- Holds an LED bar that lights the sample area of a laboratory instrument, on an upright side wall.
- Datum: the wall's face, at the first of its two M3 threads. The second is 65 mm further back at the same height.
- LED bar: 10 wide, 130 long, 4 high, 24 V, 2 W, with a flat underside. It shines upward. Its lead leaves at the rear end, through a 7 mm hole in the wall, 90 mm behind the datum and 9 below it.
- The bar must be hidden from anyone looking across at up to 15° above level.
- A moving tray comes within 29 mm of the wall.
- Occasional splashes of buffer; wiped clean.
- 400 needed a year.

A bent trough carries the bar and hides it with one piece of sheet. It is 1.5 mm steel, laser-cut, bent and coated white to reflect light upward. No tooling is needed.

The trough is 20 mm wide, 9 less than the tray allows. Between its bends that leaves a flat floor of 14 mm for the 10 mm bar. The front lip is 10 mm high and stands 4.5 above the bar's top. From the bar's far edge, 12.5 mm behind the lip, light gets past only above 20°.

The back flange is 20 mm high, with its 3.4 mm holes 14 above the underside. The screw heads therefore lie just above the lip, and a screwdriver reaches them straight across. At 147 mm the channel is longer than the bar but stops 6.5 mm short of the lead's hole, so the lead turns into the wall without crossing an edge.

The part in build123d (millimetres):

```python
"""Lamp channel, drawn in the instrument's coordinates: x points into the wall, y to the back and z up.

The brief's datum, the first thread on the wall's face, lies at (297, 115, 270).
"""

import math
from build123d import *

SKIN = 1.5
WELL_X = (-36, 297)
LAMP_Z, LAMP_SCREWS = 256, [(115, 270), (180, 270)]
CUT = Mode.SUBTRACT
WAY = {"+x": (1, 0, 0), "-x": (-1, 0, 0), "+y": (0, 1, 0), "-y": (0, -1, 0), "+z": (0, 0, 1), "-z": (0, 0, -1)}
CLEAR = {3: 3.4, 4: 4.5}


def point(axis, level, u, v):
    """A point at that level on an axis; u and v are its other two coordinates, in the order x, y, z."""
    return {"x": (level, u, v), "y": (u, level, v), "z": (u, v, level)}[axis[-1]]


def across(axis, level):
    return {"x": Plane.YZ.offset(level), "y": Plane.XZ.offset(-level), "z": Plane.XY.offset(level)}[axis]


def facing(way, level, places):
    """Places on a face that looks that way, each with its z out of the face."""
    return [Plane(point(way, level, *p), x_dir=(0, 1, 0) if way[1] == "x" else (1, 0, 0), z_dir=WAY[way]).location for p in places]


def outline(corners, grow=0):
    """A sketch through corners (u, v) or (u, v, radius), grown or shrunk all round."""
    spots = [Vector(c[0], c[1]) for c in corners]
    turn = math.copysign(1, sum(a.cross(b).Z for a, b in zip(spots, spots[1:] + spots[:1])))
    rounded = []
    for k, corner in enumerate(corners):
        before, after = (spots[k] - spots[k - 1]).normalized(), (spots[(k + 1) % len(spots)] - spots[k]).normalized()
        out = Vector(before.Y + after.Y, -before.X - after.X) * (turn / (1 + before.dot(after)))
        radius = corner[2] if len(corner) > 2 else 0
        rounded.append((spots[k] + out * grow, radius and max(radius + grow * turn * math.copysign(1, before.cross(after).Z), 0.8)))
    rounded = rounded[::int(turn)]
    with BuildSketch() as sketch:
        Polygon(*[(p.X, p.Y) for p, _ in rounded], align=None)
        for spot, radius in rounded:
            if radius:
                fillet(sketch.vertices().sort_by_distance(spot)[0], radius)
    return sketch.sketch


def prism(axis, start, end, corners, mode=Mode.ADD, draft=0, grow=0):
    """Extrudes an outline from start to end along an axis; with draft it narrows toward the end."""
    face = (across(axis, start) * outline(corners, grow)).face()
    way = Vector(WAY["+" + axis]) * math.copysign(1, end - start)
    extrude(face if face.normal_at().dot(way) > 0 else -face, abs(end - start), dir=way, taper=draft, mode=mode)


def rounds(axis, start, end, places, d, mode=Mode.ADD, draft=0):
    """Bosses or plain holes from start to end along an axis; with draft they narrow toward the end."""
    length, low = abs(end - start), (Align.CENTER, Align.CENTER, Align.MIN)
    with Locations(*facing(("+" if end > start else "-") + axis, start, places)):
        if draft:
            Cone(d / 2, d / 2 - length * math.tan(math.radians(draft)), length, align=low, mode=mode)
        else:
            Cylinder(d / 2, length, align=low, mode=mode)


def folded(axis, start, end, line, t, radius=None, mode=Mode.ADD):
    """A strip of sheet from start to end along an axis; line is one face of its section, the metal lies to its left."""
    spots = [Vector(p) for p in line]
    ways = [(b - a).normalized() for a, b in zip(spots, spots[1:])]
    near, far = [], []
    for k, spot in enumerate(spots):
        before, after = ways[max(k - 1, 0)], ways[min(k, len(ways) - 1)]
        other = spot + Vector(-before.Y - after.Y, before.X + after.X) * (t / (1 + before.dot(after)))
        bend, inner = before.cross(after).Z, radius or t
        near.append((spot.X, spot.Y, 0 if abs(bend) < 1e-6 else inner + t * (bend > 0)))
        far.append((other.X, other.Y, 0 if abs(bend) < 1e-6 else inner + t * (bend < 0)))
    prism(axis, start, end, near + far[::-1], mode)


x = WELL_X[1]
with BuildPart() as channel:
    folded("y", 48, 195, [(x - 20, LAMP_Z + 10), (x - 20, LAMP_Z), (x, LAMP_Z), (x, LAMP_Z + 20)], SKIN)
    rounds("x", x - SKIN, x, LAMP_SCREWS, CLEAR[3], CUT)

result = channel.part
```
